- Fastens a soft silicone strap round a robot fingertip, to hold a touch sensor that is exchanged when worn.
- The strap's two ends leave the fingertip side by side, square to its flank. Each is 6 mm wide and 1.5 mm thick, with 1.2 mm between them.
- The short end has one hole of 1.5 mm, the long end a row of them at 3 mm pitch. The holes go through the thickness.
- Pull: 8 N in the strap on the first hole of the row, and as much again for each further hole.
- The short end keeps the part when the strap is open, so that it isn't lost. Opened and closed by hand, without tools.
- It sits between neighbouring fingers, so it should be flat and have no sharp corners.
- 2,400 a year.

Two strap ends must be held together and one of them let go by hand. A flat frame with two prongs does it without a moving part.

The window is 4.4 x 6.2 mm, which is both ends and their gap with 0.1 mm of play round them. From each long side a prong points inward, 1.6 mm long and 1 mm wide, so it passes right through a 1.5 mm strap and fits its hole loosely. One prong stays in the short end. The long end is drawn through and hooked on the other.

The frame's bars are 1 mm wide and the sheet is 1 mm thick. With 8 N at half its length a prong bends with 6.4 N mm, or 38 MPa at its root, which PET would stand. On the second hole it is 16 N and 77 MPa. That is about PET's yield, and under a lasting pull a PET prong would bend away. So the sheet is stainless steel 304, which yields at about 200 MPa. It bears even the fourth hole's 32 N, which makes 154 MPa.

Everything lies in one plane, so a laser cuts it from sheet. The outer corners have 1 mm radius, and tumbling takes off the cut edge.

The part in CadQuery (millimetres):

```python
"""Strap buckle. One prong keeps it on the strap's short end; the long end is drawn through and hooked on the other."""

import cadquery as cq

STRAP_W = 6
STRAP_T = 1.5
STRAP_GAP = 1.2
BUCKLE_T = 1  # stainless steel 304 sheet; a prong of PET would yield on the strap's second hole
BUCKLE_BAR = 1
BUCKLE_PLAY = 0.1

window = (2 * (STRAP_T + BUCKLE_PLAY) + STRAP_GAP, STRAP_W + 2 * BUCKLE_PLAY)
buckle = (
    cq.Workplane("XY")
    .rect(window[0] + 2 * BUCKLE_BAR, window[1] + 2 * BUCKLE_BAR)
    .extrude(BUCKLE_T)
    .edges("|Z")
    .fillet(BUCKLE_BAR)
    .cut(cq.Workplane("XY").rect(*window).extrude(BUCKLE_T))
    .union(cq.Workplane("XY").rect(window[0], BUCKLE_BAR).extrude(BUCKLE_T))
    .cut(cq.Workplane("XY").rect(STRAP_GAP, STRAP_W).extrude(BUCKLE_T))
)

result = buckle
```
